- Job: the catch wheel of a robot joint's brake. When power drops, a pin rises beside it and stops it, and the shaft then slips to rest inside it.
- It sits loose on a 29.96 mm seat, squeezed between two bronze washers 42 mm across.
- The pin stands 44 mm from the axis. Its stem is 5 mm thick and always there; a collar 12 mm across and 2 mm thick rises 2.5 mm to lie level with the wheel.
- Pin mass 7 g, pushed by about 3 N. It must get at least 2 mm up in one gap at 2020 rpm.
- Slip torque: up to 6.1 N m.
- Dry, inside a closed housing.
- Quantity: 6,000 a year, two in each robot.

The pin's rise decides the number of teeth. With four teeth, tapering to 4 mm, the collar has about 50 mm of free arc at the tips. These pass at 8.6 m/s, so the gap lasts 5.8 ms, and 3 N lifts 7 g by 2 mm in about 3 ms.

Tips at 40.7 mm radius clear the stem by 0.8 mm and overlap the risen collar by 2.7 mm. The body is 43 mm across, just wider than the washers, and the 30.2 mm bore turns freely on its seat.

At 6.1 N m the collar pushes a tooth with about 155 N, which bends it at some 65 MPa; the catch itself adds a blow. Hard spring steel, 2 mm thick, takes the steady push and gives the bronze a hard partner. The flat outline, with 1 mm radii at the tips and 5 mm at the roots, is blanked from soft strip, deburred, then hardened and tempered flat.

The blow decides the shape of the teeth. At 2020 rpm the wheel carries about 0.28 J. If one straight tooth, 7 mm wide, took it all as a spring, about 1,700 N at its tip would bend the root at some 2,000 MPa, and hard spring steel yields near 1,500 MPa. So the teeth taper from 12 mm wide at the body to 4 mm at the tips, with nearly the same inertia. The blow is then about 2,500 N, and bends a tooth at some 1,200 MPa halfway along. The root bears some 1,300 MPa, notch included: its 5 mm radii add about a fifth to the stress there, where 1 mm ones would double it.

The model, in CadQuery:

```python
"""Large brake star."""

import math
import cadquery as cq

BEARING = (6805, 25, 37, 7)  # number, bore, outside, width
PIN_R = 44  # from the axis to the brake pin
STAR_T = 2
STAR_TEETH = 4
STAR_TOOTH_W = (12, 4)  # at the body and at the tips
STAR_ROOT_R = 5  # keeps the notch small where a tooth meets the body
PIN_STEM = 5

STAR_SEAT = BEARING[1] / 2 + 2.5


def make_brake_star():
    """Light, and with gaps so wide that the pin rises over 2 mm in one of them at full speed. The teeth taper, to bear the blow of the catch."""
    root, tip = STAR_SEAT + 6.5, PIN_R - PIN_STEM / 2 - 0.8
    foot, end = STAR_TOOTH_W[0] / 2, STAR_TOOTH_W[1] / 2

    def radius(edge):
        return math.hypot(edge.Center().x, edge.Center().y)

    tooth = (
        cq.Workplane("XY")
        .polyline([(root - 1, -foot), (tip, -end), (tip, end), (root - 1, foot)])
        .close()
        .extrude(STAR_T)
    )
    star = cq.Workplane("XY").circle(root).extrude(STAR_T)
    for i in range(STAR_TEETH):
        star = star.union(tooth.rotate((0, 0, 0), (0, 0, 1), i * 360 / STAR_TEETH))
    star = star.edges("|Z").filter(lambda e: radius(e) < tip).fillet(STAR_ROOT_R)
    star = star.edges("|Z").filter(lambda e: radius(e) > tip).fillet(1)
    bore = cq.Workplane("XY").circle(STAR_SEAT + 0.1).extrude(STAR_T)
    return star.cut(bore)


result = make_brake_star()
```
